On a tracked robot the drive wheel must turn with its shaft, or run free when pins are withdrawn. This hub carries the wheel. All distances run outward from the shoulder of a 25 mm journal. Two pressed-in bushes, 25 by 28 by 16.5 with flanges 35 by 1.5, run on the journal, and a clutch disc begins at 51.5. The toothed wheel has a 60.2 bore, lies from 5.5 to 40.5 and takes six M6 bolts on a 64 radius. Three 11.8 mm pins on a 28 radius reach in to 45. Horns of the track pass at a radius of 75 as far out as 46.5. The wheel brings 1 kN at 23 and 29 N m. Four hubs a year, in snow and grit.

The hub is round everywhere except for its holes, so it is turned from 6061 bar, drilled and powder-coated. The bore, the seats of the bushes' flanges, the barrel and the pin holes are masked first: a coat of 0.08 mm would narrow the 28 bore to 27.84, too tight for the bushes, and leave the barrel only 0.04 of play in the wheel.

A 60 mm barrel centres the wheel, and a 6 mm flange outside it takes the bolts. The flange is 146 across, which keeps it 2 mm inside the passing horns and leaves 5.7 mm of metal outside the bolt holes.

The bushes sit at the two ends of the 28 bore, so the load at 23 falls between them. The inner one takes about 580 N, or 1.4 MPa. The outer bush's flange is sunk 1.2 mm, which brings the hub's face to within 0.5 of the disc.

That face has six 12.2 holes for the three pins, so they find a place every sixth of a turn. At 29 N m each pin pushes with 345 N. Over the 5 mm that bears behind its chamfer this is 6 MPa, light for aluminium.

CAD program (build123d, mm):

```python
"""Drive hub. Runs on two flanged bushes; the clutch's pins find a set of holes every sixth of a turn.

z points outward from the hub's inner end, which lies 1.5 mm outward of the journal's shoulder."""

import math
from build123d import *

X, Y, Z = Vector(1, 0, 0), Vector(0, 1, 0), Vector(0, 0, 1)
CLEAR = {3: 3.4, 4: 4.5, 5: 5.5, 6: 6.6, 8: 9}  # clearance holes by thread
TRACK_Y = 210
TOOTH_W = 10
DISC_T = 15
WHEEL_HALF = DISC_T / 2 + TOOTH_W
WHEEL_BOLTS, WHEEL_BOLT_R = 6, 64
HUB_PILOT_D, HUB_FLANGE_D, HUB_FLANGE_T, HUB_Y, HUB_L = 60, 146, 6, 188.5, 49.5
HUB_FLANGE_AT = TRACK_Y + WHEEL_HALF - HUB_Y
DOGS, DOG_R = 3, 28
BUSH_BORE = 25
BUSH_WALL = 1.5
BUSH_FLANGE_D = 35
BUSH_SINK = 1.2
CLUTCH_D = 76
DOG_D = 12
DOG_BITE = 6


def frame(origin, z=Z, x=None):
    """The place at origin whose z and x point the given ways."""
    return Location(Plane(origin=origin, z_dir=z, x_dir=x if x is not None else Y if abs(Vector(z).X) > 0.9 else X))


def ring(radius, count, first=0):
    """Points evenly spaced on a circle."""
    return [(radius * math.cos(a), radius * math.sin(a)) for a in (math.radians(first + k * 360 / count) for k in range(count))]


def rods(d, starts, way, length, mode=Mode.ADD):
    """Round bosses from each start along a way, in the part being built."""
    with Locations(*[frame(start, way) for start in starts]):
        Cylinder(d / 2, length, align=(Align.CENTER, Align.CENTER, Align.MIN), mode=mode)


def holes(d, starts, way, depth):
    """Holes from each start along a way, in the part being built."""
    rods(d, starts, way, depth, Mode.SUBTRACT)


def outline(points, plane=Plane.XY):
    """A sketch of straight sides."""
    with BuildSketch(plane) as sketch:
        with BuildLine():
            Polyline(*points, close=True)
        make_face()
    return sketch.sketch


def half_section(points):
    """The half section of a turned piece, from (diameter, z) points."""
    return outline([(d / 2, z) for d, z in points], Plane.XZ)


def on_xy(points, z=0):
    """Points of a plan at a height."""
    return [(x, y, z) for x, y in points]


DOG_HOLES = ring(DOG_R, 2 * DOGS)
DOG_HOLE_D = DOG_D + 0.2
DOG_HOLE_L = DOG_BITE + 0.5

low, high = HUB_FLANGE_AT, HUB_FLANGE_AT + HUB_FLANGE_T
bore, sink = BUSH_BORE + 2 * BUSH_WALL, HUB_L - BUSH_SINK
with BuildPart() as hub:
    revolve(half_section([
        (bore + 2, 0), (HUB_PILOT_D - 2, 0), (HUB_PILOT_D, 1), (HUB_PILOT_D, low), (HUB_FLANGE_D, low), (HUB_FLANGE_D, high), (CLUTCH_D, high),
        (CLUTCH_D, HUB_L - 1), (CLUTCH_D - 2, HUB_L), (BUSH_FLANGE_D + 1, HUB_L), (BUSH_FLANGE_D + 1, sink), (bore + 2, sink), (bore, sink - 1), (bore, 1)]), Axis.Z)
    holes(CLEAR[6], on_xy(ring(WHEEL_BOLT_R, WHEEL_BOLTS), low), Z, HUB_FLANGE_T)
    holes(DOG_HOLE_D, on_xy(DOG_HOLES, HUB_L), -Z, DOG_HOLE_L)

result = hub.part
```
